- Tells an inductive switch where a gripper jaw stands. The user sets it anywhere over 17.5 mm and locks it there.
- It sits in a channel in the jaw's underside, 13 mm wide and 6 high, open at the jaw's outer end. Only that end can be reached with a tool.
- Heights from the jaw's underside: the switch's face is 1.8 mm below. The body under the jaw lies 0.1 mm below, with a groove 7 mm wide and 2 deep along the middle.
- An M4 setting spindle runs along the channel, 3 mm up and 3.3 mm to one side of the middle. Its thread is 24.1 mm long.
- The switch needs a gap of about 0.5 mm.
- Shocks at each end of the stroke; some grease and dust.
- Volume: 1,200 a year.

An inductive switch sees steel best, and small threads cut cleanly in free-cutting steel. The cam is milled from 11SMnPb30 and zinc plated.

The block is 12.85 × 5.6 mm, so the channel keeps it from turning with the spindle. At 6 mm long it leaves 24.1 − 6 = 18.1 mm of travel on the thread, enough for the 17.5.

To lock it, a 0.8 mm slit parts the block into two leaves of 2.6 mm, joined by a 1.2 mm web at one side. An M2.5 screw from the outer end draws the leaves together. Their two halves of the M4 thread shift against each other and pinch the spindle. No second tool access is needed.

Under the outer leaf a flag, 6 mm wide and 1.5 high, reaches 1.3 mm below the jaw. It runs in the 7 mm groove and passes the switch at 0.5 mm.

CAD program (build123d, mm):

```python
"""Switch cam. Drawn about the middle of its outer leaf; the flag under that leaf is what the switch sees."""

from build123d import *

LEAD_IN = 0.3
SPINDLE_THREAD = 4
SPINDLE_Y = -3.3
CAM_SCREW = 2.5
CAM_SCREW_Y = 2.4
CAM_CLEAR_D = 2.7
CAM_LEAF, CAM_SLIT, CAM_WEB, CAM_W, CAM_H, FLAG_W, FLAG_H = 2.6, 0.8, 1.2, 12.85, 5.6, 6, 1.5
CAM_L = 2 * CAM_LEAF + CAM_SLIT
DOWN = (Align.CENTER, Align.CENTER, Align.MAX)


def side(angle, radius, z=0, offset=0):
    """A place on the outside: its y points up, away from the flag, and at angle 0 its z points along +x, to the channel's outer end."""
    return Rot(0, 0, angle) * Plane((radius, offset, z), x_dir=(0, 1, 0), z_dir=(1, 0, 0)).location


def pocket(d, depth):
    Cylinder(d / 2, depth, align=DOWN, mode=Mode.SUBTRACT)


def countersink(outer_d, inner_d):
    Cone(inner_d / 2, outer_d / 2, (outer_d - inner_d) / 2, align=DOWN, mode=Mode.SUBTRACT)


def seat(d, depth):
    pocket(d, depth)
    countersink(d + 2 * LEAD_IN, d)


with BuildPart() as cam:
    with Locations((CAM_LEAF / 2, 0, 0)):
        Box(CAM_L, CAM_W, CAM_H, align=(Align.MAX, Align.CENTER, Align.CENTER))
    with Locations((0, 0, -CAM_H / 2)):
        Box(CAM_LEAF, FLAG_W, FLAG_H, align=DOWN)
    with Locations(side(0, CAM_LEAF / 2, 0, SPINDLE_Y)):
        seat(SPINDLE_THREAD, CAM_L)
    with Locations(side(0, CAM_LEAF / 2, 0, CAM_SCREW_Y)):
        pocket(CAM_CLEAR_D, CAM_LEAF)
        pocket(CAM_SCREW, CAM_L)
    with Locations((-CAM_LEAF / 2, -CAM_WEB, 0)):
        Box(CAM_SLIT, CAM_W, CAM_H, align=(Align.MAX, Align.CENTER, Align.CENTER), mode=Mode.SUBTRACT)

result = cam.part
```
